- Keeps a wafer chuck's live pedestal apart from the earthed bowl that carries it. The pedestal is fed with 1.5 kW each at 1 and 13.56 MHz.
- Datum: the bowl's top face, on the chuck's axis. The bowl is 372 across. The pedestal, 350 across, has its underside 20 above.
- Both have a spigot 255.7 across and 2 high that points into this part. The spigots line up the lift pins' holes.
- An O-ring of 280 mean diameter seals against each face: room air inside, vacuum outside.
- Four M6 screws on a radius of 163, in sleeves 10 across, pass through and clamp with 4 kN each.
- An earthed screen with a bore of 376 surrounds it, from 12 to 18 above the datum.
- Chlorine, hydrogen bromide, sulphur hexafluoride and oxygen plasma; 20 to 80 °C.
- Yearly need: 360.

This ring has to insulate, seal and centre at once, in a place that plasma can reach. Alumina does all three. A plastic would creep under the screws and be eaten by the oxygen plasma.

It is pressed, fired, and then ground on both faces, the rim and the bore. The faces are plain, since the O-ring grooves lie in the metal neighbours.

The ring is 372 across, flush with the bowl, and leaves 2 mm to the screen. It stands out 11 mm beyond the pedestal, so the path over its outer surface from the pedestal to the bowl is 11 + 20 = 31 mm. The screen is nearer: its top edge lies 2 mm below the ring's top face, so 11 mm of surface and a gap of 2.8 mm part it from the pedestal, 13.8 mm in all. Inside, the two spigots stay 16 mm apart.

The bore of 256 gives each spigot 0.3 mm of play. The four holes are 11 across for the 10 mm sleeves and lie outside the seals, so they need no sealing of their own.

Room air lifts the pedestal with 0.101 x 280² x π / 4 = 6.2 kN. The screws' 16 kN keep the ring in compression.

The model, in OpenSCAD:

```openscad
// Chuck insulator. The origin is at the wafer's back, 56 above the bowl's top face.

$fn = 360;

BOWL_D = 372;
BRAZE_Z = -24;
PEDESTAL_Z = -36;
BOWL_TOP = -56;
CHUCK_SCREW_R = 163;
SCREW_SLEEVE = 10;
INSULATOR_BORE = 256;

module ring(outside, inside) {
    difference() {
        circle(d = outside);
        circle(d = inside);
    }
}

module around(radius, count, z, start = 0) {
    for (k = [0 : count - 1])
        rotate([0, 0, start + 360 / count * k])
            translate([radius, 0, z])
                children();
}

// Hole down from the origin.
module drill(d, depth) {
    translate([0, 0, -depth])
        cylinder(d = d, h = depth);
}

difference() {
    translate([0, 0, BOWL_TOP])
        linear_extrude(height = PEDESTAL_Z - BOWL_TOP)
            ring(BOWL_D, INSULATOR_BORE);

    around(CHUCK_SCREW_R, 4, BRAZE_Z, 45)
        drill(SCREW_SLEEVE + 1, 40);
}
```
